- One of twelve teeth in a servo motor's stator: it carries a coil and leads its field to the rotor.
- From the motor's axis: the rotor turns inside at 38.4 mm radius, and the stator's bore is 78 mm in diameter.
- The yoke has a flat at 57 mm and a dovetail slot, 6.04 mm wide at the flat, about 8 mm at its floor, 2.22 mm deep. The tooth slides in along the axis and is bonded with epoxy, cured on a mandrel that seats the teeth and rounds the bore.
- Next teeth stand 30° away on both sides.
- Coil: 39 turns of 1.25 mm wire, machine-wound before the tooth is mounted, between radii 41.7 and 55.4 mm. Insulating caps slide on from both ends. Their skirts stop 0.5 mm short of each other at mid-length, where an epoxy coat on the tooth, 0.12 mm thick, must keep the 400 V motor's winding from bare iron.
- Length 60 mm; 250 Hz; about 66 N of mean sideways pull at peak torque.
- Needed: 120,000 a year.

A winder needs free access all round, so the tooth is a separate piece with a dovetail that also serves as its grip in the machine.

The stem is 9.5 mm wide, with parallel sides. More width would carry more flux but take room from the copper. At the bore it spreads to a shoe 17.4 mm wide, which collects the magnets' field and keeps cap and coil from moving inward. About 2.9 mm stays open to the next shoe.

The dovetail is 0.02 mm smaller than its slot on each side, which leaves room for the epoxy that holds it, and has 0.4 mm corner radii. At its 6 mm neck, 66 N at an 18 mm lever gives only 3 MPa over the 60 mm length.

At 250 Hz the iron must be thin: 0.35 mm M270-35A sheets, stamped and interlocked. Before the caps go on, the stem's sides and the back of the shoe get their 0.12 mm of epoxy, which the program doesn't draw; the dovetail and the shoulders beside it stay bare, or the tooth would not enter its slot. One outline serves the whole length, so one progressive die makes all 120,000 teeth a year.

CAD program (build123d, mm):

```python
"""Stator tooth."""

from build123d import *

STATOR_BORE = 78
STACK = 60
TOOTH, SHOE_X, SHOE_W, YOKE_X = 9.5, 40.5, 17.4, 57
DOVETAIL_NECK = 6
DOVETAIL_W = 8
DOVETAIL_DEEP = 2.2
DOVETAIL_R = 0.4


def dovetail_section(play=0):
    with BuildSketch() as section:
        half = [(YOKE_X, DOVETAIL_NECK / 2 + play), (YOKE_X + DOVETAIL_DEEP + play, DOVETAIL_W / 2 + play)]
        Polygon(*[(x, -y) for x, y in half], *reversed(half), align=None)
        fillet(section.vertices().group_by(Axis.X)[-1], DOVETAIL_R)
    return section.sketch


with BuildPart() as part:
    with BuildSketch():
        Rectangle(YOKE_X, TOOTH, align=(Align.MIN, Align.CENTER))
        Rectangle(SHOE_X, SHOE_W, align=(Align.MIN, Align.CENTER))
        Circle(STATOR_BORE / 2, mode=Mode.SUBTRACT)
        add(dovetail_section())
    extrude(amount=STACK)

result = part.part
```
